One of a pair of driven arms that raise a camera carrier on a sewer vehicle. Origin: shaft centre; distances along the arm, which lies level when lowered.

- Shaft: 12 mm, with a 4 x 4 x 8 key on its lower side. The arm must sit on it without play and come off for service.
- Carrier pivot at 246: flanged bush, 10 mm outside, 10 mm long.
- Gas spring at 202, 6 mm below the centreline, on the inner face: 80 N, on a shoulder screw with an M5 thread 9.5 mm long.
- A parallel link runs below; its edge comes within 14.5 mm of the centreline.
- A hand on the camera: 21 N m at the shaft, 95 N down and about 500 N of pull at the far end.
- Wet and gritty.
- 400 a year.

The bush and the spring's screw both want 10 mm of thickness, so the arm is laser cut from 10 mm 304 plate and finished on the mill. Between 24 and 192 mm it is thinned to 7 mm, which saves about 60 g. That web is 15 mm high. At its inner end 95 N × 222 mm / 262 mm³ gives 80 MPa.

A key alone would rattle, and one 8 mm long is too short for 21 N m. The hub is therefore slit by 2 mm and clamped by an M5 screw in a lug on the upper edge, away from the link below. At 4.5 kN of preload the clamp should hold about 19 N m by friction, an estimate still to be tested. The key takes the rest and sets the angle.

Underneath, the arm reaches 12.5 mm at the spring's hole, to keep metal round it, and so stays clear of the neighbouring link.

The part in CadQuery (millimetres):

```python
"""Upper link."""

import math

import cadquery as cq

SIDES = (-1, 1)
CLEAR = {2: 2.4, 2.5: 2.9, 3: 3.4, 4: 4.5, 5: 5.5, 6: 6.6, 8: 9}  # ISO 273 medium
LINK_LENGTH = 246
SHAFT_D, SHAFT_KEY = 12, (4, 8)
UPPER_THICK = 10
UPPER_WEB = 7
UPPER_HUB_R = 12
UPPER_EYE_R = 11
UPPER_BAR = 15
UPPER_STEPS, CLAMP_LUG, CLAMP_Z, CLAMP_SLIT, LUG_CHAMFER = (24, 192), (-9, 7, 18), 13.5, 2, 2
BUSH_D = 10
GAS_HEAD = (-202, -6)


def mid(span):
    return (span[0] + span[1]) / 2


def wide(span):
    return abs(span[1] - span[0])


def drill(x, y, d):
    return cq.Workplane("XY").moveTo(x, y).circle(d / 2).extrude(UPPER_THICK, both=True)


KEY_DEPTH = {3: 1.8, 4: 2.5, 5: 3.0}  # DIN 6885, in the shaft


def keyway_top(d, width):
    return d / 2 + width - KEY_DEPTH[width] + 0.2


def keyway(d, width):
    """A keyway through a hub, on its -x side."""
    return cq.Workplane("XY").box(keyway_top(d, width), width, 400).translate((-keyway_top(d, width) / 2, 0, 0))


def upper_link_outline():
    """Along -y from the shaft; +x is its upper edge when lowered."""
    half, (lug0, lug1, lug_top), gas = UPPER_BAR / 2, CLAMP_LUG, GAS_HEAD[0]
    return (
        cq.Workplane("XY")
        .moveTo(math.sqrt(UPPER_HUB_R**2 - lug1**2), lug1)
        .lineTo(lug_top, lug1)
        .lineTo(lug_top, lug0)
        .lineTo(half + 1, lug0)
        .lineTo(half, -30)
        .lineTo(half, gas + 40)
        .lineTo(UPPER_EYE_R, gas)
        .lineTo(UPPER_EYE_R, -LINK_LENGTH)
        .threePointArc((0, -LINK_LENGTH - UPPER_EYE_R), (-UPPER_EYE_R, -LINK_LENGTH))
        .lineTo(-UPPER_EYE_R - 1.5, gas + 4)
        .lineTo(-half, gas + 30)
        .lineTo(-half, -30)
        .lineTo(-UPPER_HUB_R, -6)
        .lineTo(-UPPER_HUB_R, 0)
        .threePointArc((0, UPPER_HUB_R), (math.sqrt(UPPER_HUB_R**2 - lug1**2), lug1))
        .close()
    )


link = upper_link_outline().extrude(UPPER_THICK / 2, both=True)
link = link.edges("|Y and >X").chamfer(LUG_CHAMFER)
for s in SIDES:
    link = link.cut(
        cq.Workplane("XY")
        .box(4 * UPPER_HUB_R, wide(UPPER_STEPS), UPPER_THICK - UPPER_WEB)
        .translate((0, -mid(UPPER_STEPS), s * UPPER_THICK / 2))
    )
link = link.cut(drill(0, 0, SHAFT_D))
link = link.cut(drill(0, -LINK_LENGTH, BUSH_D))
link = link.cut(drill(GAS_HEAD[1], GAS_HEAD[0], 5))
link = link.cut(keyway(SHAFT_D, SHAFT_KEY[0]))
link = link.cut(
    cq.Workplane("XY").box(2 * CLAMP_LUG[2], CLAMP_SLIT, UPPER_THICK).translate((CLAMP_LUG[2], 0, 0))
)
link = link.cut(cq.Workplane("XZ").moveTo(CLAMP_Z, 0).circle(5 / 2).extrude(-CLAMP_LUG[1]))
link = link.cut(cq.Workplane("XZ").moveTo(CLAMP_Z, 0).circle(CLEAR[5] / 2).extrude(-CLAMP_LUG[0]))

result = link
```
